I'd like you to draw the stator plate for a miniature three-phase motor used in a low-cost drone. Plates are stacked, bonded together, wound, and bonded on a 3.8 mm aluminium tube. The stack may be up to 2.2 mm high.

Around it spin twelve magnets whose inner faces lie on an 8.5 mm circle. It takes nine coils, each of 13 turns of 0.18 mm enamelled wire, wound in place by needle or by hand. The plates' slots must stay in line while they are bonded, before the tube is fitted.

The motor gives 3.2 mN·m at its peak and turns at about 33,000 rpm under load, so the field alternates at about 3.3 kHz. Four stacks go in each aircraft: about 1.2 million plates a year.

More than a million identical flat plates mean a progressive die. I take 0.35 mm electrical steel: six plates make 2.1 mm. Sheet of 0.2 mm would cut eddy loss to about a third, but needs ten or eleven plates for the same height, and this is a low-cost motor.

The outside is 8.2 mm, which leaves a 0.15 mm air gap. Nine teeth, 0.8 mm wide, end in shoes 0.4 mm deep that hold the coils in. The slot mouths are 0.7 mm, nearly four wire diameters, so the wire can be laid in. Each slot has about 1.7 mm² for 26 wires, which hold 0.66 mm² of copper, a fill of 39 %.

The bore is 3.88 mm, with 0.04 mm a side for adhesive. A notch 0.2 mm deep in it takes a mandrel's key during bonding. It lies behind a tooth, where the 0.46 mm yoke has iron to spare. The slots' corners are rounded at 0.18 mm.

CAD program (build123d, mm):

```python
"""Lamination."""

import math
from build123d import *

TEETH = 9
PLATE_T = 0.35
STATOR_D, YOKE_D, TOOTH_W, SHOE_T, SLOT_MOUTH, STATOR_BORE = 8.2, 4.8, 0.8, 0.4, 0.7, 3.88
SLOT_CORNER, SLOT_RUN_OUT = 0.18, 0.2
KEY_NOTCH_D = 0.4  # the stacking mandrel's key keeps the plates' slots in line while they are bonded


def polar(radius, angle, z=0):
    return Vector(radius * math.cos(math.radians(angle)), radius * math.sin(math.radians(angle)), z)


def stator_slot():
    """One winding slot, along +x, with its mouth running out past the rim."""
    with BuildSketch() as slot:
        Circle(STATOR_D / 2 - SHOE_T)
        Circle(YOKE_D / 2, mode=Mode.SUBTRACT)
        Polygon((0, 0), polar(STATOR_D, -180 / TEETH), polar(STATOR_D, 180 / TEETH), align=None, mode=Mode.INTERSECT)
        with PolarLocations(STATOR_D / 4, 2, -180 / TEETH, 720 / TEETH):
            Rectangle(STATOR_D / 2, TOOTH_W, mode=Mode.SUBTRACT)
        fillet(slot.vertices(), SLOT_CORNER)
        with Locations((STATOR_D / 2 + SLOT_RUN_OUT, 0)):
            Rectangle(1, SLOT_MOUTH, align=(Align.MAX, Align.CENTER))
    return slot.sketch


with BuildPart() as part:
    with BuildSketch():
        Circle(STATOR_D / 2)
        Circle(STATOR_BORE / 2, mode=Mode.SUBTRACT)
        with Locations((STATOR_BORE / 2, 0)):
            Circle(KEY_NOTCH_D / 2, mode=Mode.SUBTRACT)
        with PolarLocations(0, TEETH, 180 / TEETH):
            add(stator_slot(), mode=Mode.SUBTRACT)
    extrude(amount=PLATE_T)

result = part.part
```
